Vapour of ethanol, acetone or dichloromethane leaves a rotary evaporator's flask through a hollow shaft that also carries and turns the flask, at up to 280 rpm. Going back from the wide end of the flask's NS 29/32 socket, a clip hooks on at 4 mm round a 26 mm neck, where a nut of 33 mm bore must also pass; a ring of 23 mm bore begins at 16 mm, a clamping sleeve for 22 mm has a bead 0.7 mm high from 32 to 37 mm, an O-ring and a seal lip for 22 mm sit at 119 and 148 mm, and the condenser's neck opens at 155 mm, with drips from about 195 mm. A 7 mm feed tube runs through the bore, the full flask weighs 13 N and is centred 138 mm in front of the datum, and 2,000 shafts are needed a year.

The vapour must meet nothing that it attacks, and the shaft must be stiff and take a ground joint. So it is lathe-worked from borosilicate tube, 22 mm with a 2.5 mm wall, then annealed and ground.

The front end is the NS 29/32 cone: 29.2 mm wide, 1:10, 32 mm long. Behind it a 32 mm collar gives the clip its hold and still passes through the 33 mm nut.

A groove 0.7 mm deep takes the sleeve's bead, so the tube cannot slide. It leaves 1.8 mm of wall and is the weakest section: 13 × 172 / 460 = 4.9 MPa in bending, against the 7 MPa commonly allowed. Its flanks slope and it is polished, as scratches weaken glass.

The tube ends 186 mm back, inside the condenser's neck and short of the drips. Its last 3 mm taper by 0.8 mm all round, to enter O-ring and lip without cutting them. Beside the feed tube the 17 mm bore leaves 188 mm² for vapour.

The model, in build123d:

```python
"""Vapour tube. z runs along its axis toward the flask; the datum, the wide end of the ground joint, is at z = 98."""

from build123d import *

TUBE_R, TUBE_END, JOINT, JOINT_L, JOINT_R = 11, -88, 98, 32, 14.6  # NS 29/32; the tube ends inside the condenser's neck, clear of the coil's drips
TUBE_LEAD = [(TUBE_R - 0.8, TUBE_END), (TUBE_R, TUBE_END + 3)]  # leads through the O-ring and the seal's lip
TUBE_GROOVE = [(TUBE_R, 61), (TUBE_R - 0.7, 62.5), (TUBE_R - 0.7, 64.5), (TUBE_R, 66)]  # the clamp sleeve's bead snaps into it
HERE = Location()
CUT = Mode.SUBTRACT


def outline(points):
    """A face through points (x, y). Two more numbers: reached by an arc through them. One more: the corner's radius."""
    with BuildSketch() as sketch:
        with BuildLine():
            for a, b in zip(points[-1:] + points, points):
                if len(b) > 3:
                    ThreePointArc(a[:2], b[2:4], b[:2])
                else:
                    Line(a[:2], b[:2])
        make_face()
        for p in points:
            if len(p) % 2:
                fillet(sketch.vertices().sort_by_distance((*p[:2], 0))[0], p[-1])
    return sketch.face()


def turned(points, at=HERE, mode=Mode.ADD):
    """Revolves a section of (radius, height)."""
    add(at * Solid.revolve(Plane.XZ * outline(points), 360, Axis.Z), mode=mode)


def filled(profile):
    """A profile closed to its axis."""
    return [(0, profile[0][1])] * bool(profile[0][0]) + profile + [(0, profile[-1][1])] * bool(profile[-1][0])


def blow(*walls):
    """Fuses glass bodies, each (outside, inside, frame), and opens their rooms into each other."""
    for outer, _, at in walls:
        turned(filled(outer), at)
    for _, inner, at in walls:
        if inner:
            turned(filled(inner), at, CUT)


def vapour_tube(stock=0):
    end, r = JOINT + JOINT_L, JOINT_R + stock
    shaft = [(x + stock, z) for x, z in TUBE_LEAD + TUBE_GROOVE]
    return ([*shaft, (TUBE_R + stock, JOINT - 16, 3), (13, JOINT - 10, 3), (13, JOINT - 4), (16, JOINT - 4, 1), (16, JOINT - 1, 1), (r, JOINT), (r - JOINT_L / 20, end)],
            [(8.5, TUBE_END - 1), (8.5, JOINT - 15), (11, JOINT - 6), (10.5, end + 1)], HERE)


walls = [vapour_tube()]
inside = ()

with BuildPart() as p:
    blow(*walls)
    blow(*inside)

result = p.part
```
